A wired contact brings 277 V, 20 A to a rectifier's plug pin without touching the board that it passes through. Heights in mm run from the board's front face toward the module.
1. Wire: 12 AWG stranded, crimped on before fitting; the crimp must be open to inspection.
2. Pin: 2.39 thick, tip at 9.5. A bought spring band, 2.9 outside and 6 long, grips it and must be centred at 13.6.
3. Housing: 4.7 bore up to a shoulder at 12, then 3.9 up to a lip at 17.
4. The contact is pushed in from behind through a latch with a 4.8 bore. The latch's fingers then close to 3.8 across, with their tips at 9.1, and must hold it against 15 N.
5. Plated inside and out; air -40 to 65 °C.
6. 24,000 a year.

Bores from both ends and a square shoulder for the latch point to a bar automatic. I turn it from free-cutting copper and plate it with silver over nickel.

The collar is 4.6 mm across, which passes the 4.8 mm latch with 0.1 mm a side. It lies between 9.5 and 12, so its front meets the housing's shoulder and its back stands 0.4 mm ahead of the closed fingers. The rest is 3.8 mm across, the size to which the fingers close.

In front, a 2.9 mm bore 6.2 deep seats the band, and a 2.6 mm bore runs on to 8.3, clear of the pin's tip. The thinnest wall has 4.7 mm², or 4.2 A/mm² at 20 A.

Behind, the crimp barrel has a 2.6 mm bore, 5.6 deep, with 0.6 mm walls. A 1 mm hole joins the two bores. It drains the plating bath and shows the strands from in front.

The model, in FreeCAD:

```python
"""Mains socket."""

import FreeCAD as App
import Part
from FreeCAD import Vector

SILO_Z = 22.5
SEAT_D = 4.5
SEAT_Z = (9, 12)
POWER_LIP_Z = SILO_Z - 5.5   # 5.5 keeps 277 V a creepage of 6 from a finger
END_PLAY = 0.2
POWER_TIP = POWER_LIP_Z - END_PLAY
SOCKET_D, COLLAR_Z = 3.8, (9.5, SEAT_Z[1])
SOCKET_COLLAR = SEAT_D + 0.1
BORE_D = 2.9
BAND_SEAT = 6.2
PIN_BORE = 2.6
BORE_FLOOR = 8.3
MOUTH_LEAD = 0.15
VENT_D = 1
BREAK = 0.2
CRIMP_Z, CRIMP_D, CRIMP_DEPTH = 1.5, 2.6, 5.6


def turned(profile):
    """Solid of revolution about z from (radius, z) points."""
    points = [Vector(r, 0, z) for r, z in profile]
    face = Part.Face(Part.makePolygon(points + points[:1]))
    return face.revolve(Vector(0, 0, 0), Vector(0, 0, 1), 360)


def socket_profile(tip, collar=SOCKET_COLLAR / 2):
    """(radius, z) from the mouth down to behind the collar."""
    r = SOCKET_D / 2
    return [(r - BREAK / 2, tip), (r, tip - BREAK / 2), (r, COLLAR_Z[1]), (collar - BREAK / 2, COLLAR_Z[1]),
            (collar, COLLAR_Z[1] - 2 * BREAK), (collar, COLLAR_Z[0]), (r, COLLAR_Z[0])]


def socket_body(tip, rear):
    # the crown band stands on the counterbore's ledge, and the pin runs on past it
    bore = turned([
        (0, tip), (BORE_D / 2 + MOUTH_LEAD, tip), (BORE_D / 2, tip - MOUTH_LEAD),
        (BORE_D / 2, tip - BAND_SEAT), (PIN_BORE / 2, tip - BAND_SEAT),
        (PIN_BORE / 2, BORE_FLOOR), (0, BORE_FLOOR),
    ])
    return turned([(0, tip), *socket_profile(tip), *rear]).cut(bore)


# crimped on its wire and pushed in through the board until the collet clicks; the strands show through the vent
rear = Vector(0, 0, CRIMP_Z)
socket = (
    socket_body(POWER_TIP, [(SOCKET_D / 2, CRIMP_Z), (0, CRIMP_Z)])
    .cut(Part.makeCylinder(CRIMP_D / 2, CRIMP_DEPTH, rear))
    .cut(Part.makeCylinder(VENT_D / 2, POWER_TIP - CRIMP_Z, rear))
)

result = socket
Part.show(result)
```
